- Job: carries a strip of white LEDs in a pool robot's filter well, lets their light out upward and keeps water off them.
- Seat: a flat shelf with two 2.3 mm holes, 92 mm apart. Datum: the middle between them, on the shelf.
- Way out for the lead: down through a slot in the shelf, 5 mm wide and centred 28 mm to the robot's right of the datum. It is open toward the filter and ends 2.5 mm behind the line of the holes.
- Room on the shelf: 12 mm toward the filter and 10 mm toward the well's rear wall.
- LED board: 74 × 11 × 1.6 mm, LEDs on its upper face needing 3 mm. Its back and its 4 mm lead must be sealed by 9 mm of poured resin.
- Flooded to 2 m depth, chlorinated, in the sun when the lid is open.
- 20,000 a year.

The lamp must be clear on top and watertight all round. One clear trough, open only below, does both: turned over, it is also the cup that the resin is poured into. I mould it in PC, which is clear and tough, with a polished cavity.

- The trough is 78.7 by 15.7 mm and 16 mm high, so it fits the strip of shelf. Walls are 2 mm.
- The board drops in with about 0.25 mm of play on each side and stops against a step 10.6 mm up. That leaves exactly 9 mm behind it for resin.
- Above the step the room is narrower and 3.4 mm high, so the LEDs stay free of the roof.
- The top edge is rounded by 2 mm.
- Ears 2.5 mm thick reach to 101 mm overall, with 3.2 mm holes for two small screws. They lie outside the resin, so the lamp can be changed as a unit.

The model, in CadQuery:

```python
"""Lamp lens. A clear trough, open below, in which the lamp board is potted."""

import cadquery as cq

SLOPE = 0.0105  # draft, 0.6 degrees
SHELL = 2.5  # thickness of the ears
SMALL_CLEAR = 3.2
LAMP_SCREW_X = 46
LAMP_BOARD = (74, 11)
LAMP_BOARD_Z = 9
BOARD = 1.6


def lamp_room(z, inset=0):
    """The outline of the room for the lamp board at height z, moved inward by inset."""
    return (
        cq.Sketch()
        .rect(LAMP_BOARD[0] + 0.7 - 2 * inset, LAMP_BOARD[1] + 0.7 - 2 * inset)
        .vertices()
        .fillet(max(1 - inset, 0.3))
        .moved(cq.Location((0, 0, z)))
    )


def block(z0, z1, inset=0):
    """An outline drawn from z0 to z1, narrowing by the draft as it goes."""
    return (
        cq.Workplane("XY")
        .placeSketch(lamp_room(z0, inset), lamp_room(z1, inset + (z1 - z0) * SLOPE))
        .loft(ruled=True)
    )


ears = (
    cq.Workplane("XY")
    .box(2 * (LAMP_SCREW_X + 4.5), 9, SHELL, centered=(True, True, False))
    .edges("|Z")
    .fillet(4.4)
    .faces(">Z")
    .workplane(origin=(0, 0, 0))
    .pushPoints([(-LAMP_SCREW_X, 0), (LAMP_SCREW_X, 0)])
    .hole(SMALL_CLEAR)
)

result = (
    block(0, LAMP_BOARD_Z + 7, -2)
    .faces(">Z")
    .edges()
    .fillet(2)
    .union(ears)
    .cut(block(0, LAMP_BOARD_Z + BOARD))
    .cut(block(LAMP_BOARD_Z, LAMP_BOARD_Z + 5, 1.1))
)
```
